The hob glass of a countertop induction cooker needs something to lie on. Measure from the centre of the deck's opening and from the deck's underside.

- The deck is 1.2 mm stainless sheet. Its opening is 264 x 284 with R35 corners.
- The glass, 260 x 280 x 4, must end flush with the deck's top, on a 1 mm bed of silicone. Silicone also fills the 2 mm joint between glass and deck.
- A probe socket with a 12 mm spigot passes through deck and support at x 147, y -14.
- Side walls stand at x ±158.8. The deck's front bend starts at y -165 and a channel at y 161.
- The coil below is 204 across and needs a free view of the glass.

Pan, food and closed lid press on the glass with 100 N. Sauce boils over and must not get into the electronics. We need 3,000 a year.

The glass and its bed are 5 mm deep and the deck takes 1.2 of that, so the seat lies 3.8 mm below the deck's underside. It has to follow R35 corners. A brake folds only straight lines, and four separate strips would leave joints for sauce, so I press the seat into one closed frame of 1 mm 304, the deck's own kind of steel, which spot-welds to it. Spot welds leave the seam between flange and deck open, so it is the silicone round the glass that must keep sauce out of it.

The window is 240 x 260. That leaves 10 mm under the glass all round, or roughly 10,000 mm² of bed: 100 N makes 0.01 MPa. The window also clears the 204 mm coil.

A 50 degree slope joins seat and flange, with inside radii of 2 mm so that the sheet draws without tearing. The flange is 314 x 320, which stays clear of the side walls and the channel. A 12.2 mm hole takes the socket's spigot and locates the frame for welding. On one round hole the frame can still turn, so it is squared before the first weld: the window's edge must lie 12 mm inside the edge of the deck's opening all round.

The model, in build123d:

```python
"""Glass ledge. A closed frame, spot-welded under the deck, whose sunk seat carries the hob glass flush; the probe's socket locates it"""

import math
from build123d import *

SHEET = 1.2
HOB_W, HOB_D, HOB_R, HOB_T, HOB_Y = 264, 284, 35, 4, 254
HOB_BED = 1
LEDGE_T, LEDGE_SEAT, LEDGE_FLANGE, LEDGE_SLOPE = 1, 12, (25, 18), 50
LEDGE_DROP = HOB_T + HOB_BED - SHEET
PROBE_AT = (147, 240)
SOCKET_SPIGOT = 12
ROOT_R = 0.8
CUT = Mode.SUBTRACT
MIDDLE = [(0, 0)]


def rounded(before, corner, after, radius):
    """Start, middle and end of the arc that rounds a corner."""
    a, b = (before - corner).normalized(), (after - corner).normalized()
    half = math.radians(a.get_angle(b)) / 2
    run = radius / math.tan(half)
    return corner + a * run, corner + (a + b).normalized() * (radius / math.sin(half) - radius), corner + b * run


def figure(*corners):
    """A flat face through corners (x, y), or (x, y, radius) where one is rounded."""
    points = [Vector(*c[:2]) for c in corners]
    turns = [rounded(points[k - 1], p, points[(k + 1) % len(points)], c[2]) if len(c) > 2 else (p,) for k, (p, c) in enumerate(zip(points, corners))]
    edges = []
    for turn, following in zip(turns, turns[1:] + turns[:1]):
        if len(turn) == 3:
            edges.append(Edge.make_three_point_arc(*turn))
        if (following[0] - turn[-1]).length > 1e-6:
            edges.append(Edge.make_line(turn[-1], following[0]))
    return Face(Wire(edges))


def oblong(x0, x1, y0, y1, radius=0):
    return figure(*[(x, y, radius) if radius else (x, y) for x, y in ((x0, y0), (x1, y0), (x1, y1), (x0, y1))])


def prism(shape, z0, z1, draft=0, mode=Mode.ADD):
    """Extrudes a sketch from z0 to z1; with draft it narrows toward z1."""
    for face in shape.faces():
        face = face if face.normal_at().Z * (z1 - z0) > 0 else -face
        extrude(Pos(0, 0, z0) * face, abs(z1 - z0), dir=(0, 0, z1 - z0), taper=draft, mode=mode)


def block(x0, x1, y0, y1, z0, z1, radius=0, draft=0, mode=Mode.ADD):
    prism(oblong(x0, x1, y0, y1, radius), z0, z1, draft, mode)


def post(d, z0, z1, at=MIDDLE, draft=0, mode=Mode.ADD, on=Plane.XY):
    """Round posts, d across at z0; with draft they narrow toward z1."""
    top = d / 2 - abs(z1 - z0) * math.tan(math.radians(draft))
    frames = [Plane(on.from_local_coords((x, y, z0)), on.x_dir, on.z_dir * math.copysign(1, z1 - z0)) for x, y in at]
    add([Solid.make_cone(d / 2, top, abs(z1 - z0), f) if draft else Solid.make_cylinder(d / 2, abs(z1 - z0), f) for f in frames], mode=mode)


def hole(d, z0, z1, at=MIDDLE, draft=0, on=Plane.XY):
    post(d, z0, z1, at, draft, CUT, on)


def blend_roots(part, z, radius=ROOT_R):
    """Rounds the inside corners where walls, ribs and bosses stand on the level z."""
    roots = []
    for floor in part.faces().filter_by(Plane.XY).filter_by_position(Axis.Z, z - 0.01, z + 0.01):
        for edge in floor.edges():
            p, rise = edge @ 0.5, floor.normal_at() * 0.1
            across = rise.cross(edge % 0.5)
            if part.is_inside(p + rise + across) or part.is_inside(p + rise - across):
                roots.append(edge)
    fillet(roots, radius)


def hob_outline(more):
    """The deck's opening for the hob, grown by more."""
    return oblong(-HOB_W / 2 - more, HOB_W / 2 + more, -HOB_D / 2 - more, HOB_D / 2 + more, HOB_R + more)


LEDGE_HALF, LEDGE_SOCKET = (HOB_W / 2 + LEDGE_FLANGE[0], HOB_D / 2 + LEDGE_FLANGE[1]), (PROBE_AT[0], PROBE_AT[1] - HOB_Y)


def ledge_relief(t, more=0):
    """All that lies above the face that runs t under the ledge's top."""
    (x, y), slope = LEDGE_HALF, math.radians(LEDGE_SLOPE)
    with BuildPart(mode=Mode.PRIVATE) as relief:
        prism(hob_outline(1 + LEDGE_DROP / math.tan(slope) + t * math.tan(slope / 2)), -t, -t - LEDGE_DROP, 90 - LEDGE_SLOPE)
        fillet(relief.faces().sort_by(Axis.Z)[0].edges(), 2 * LEDGE_T + t)
        block(-x - more, x + more, -y - more, y + more, -t, 15, 6)
        blend_roots(relief.part, -t, 3 * LEDGE_T - t)
    return relief.part


with BuildPart() as ledge:
    add(ledge_relief(LEDGE_T))
    add(ledge_relief(0, 1), mode=CUT)
    prism(hob_outline(-LEDGE_SEAT), 0, -LEDGE_DROP - LEDGE_T, mode=CUT)
    hole(SOCKET_SPIGOT + 0.2, 0, -LEDGE_T, [LEDGE_SOCKET])

result = ledge.part
```
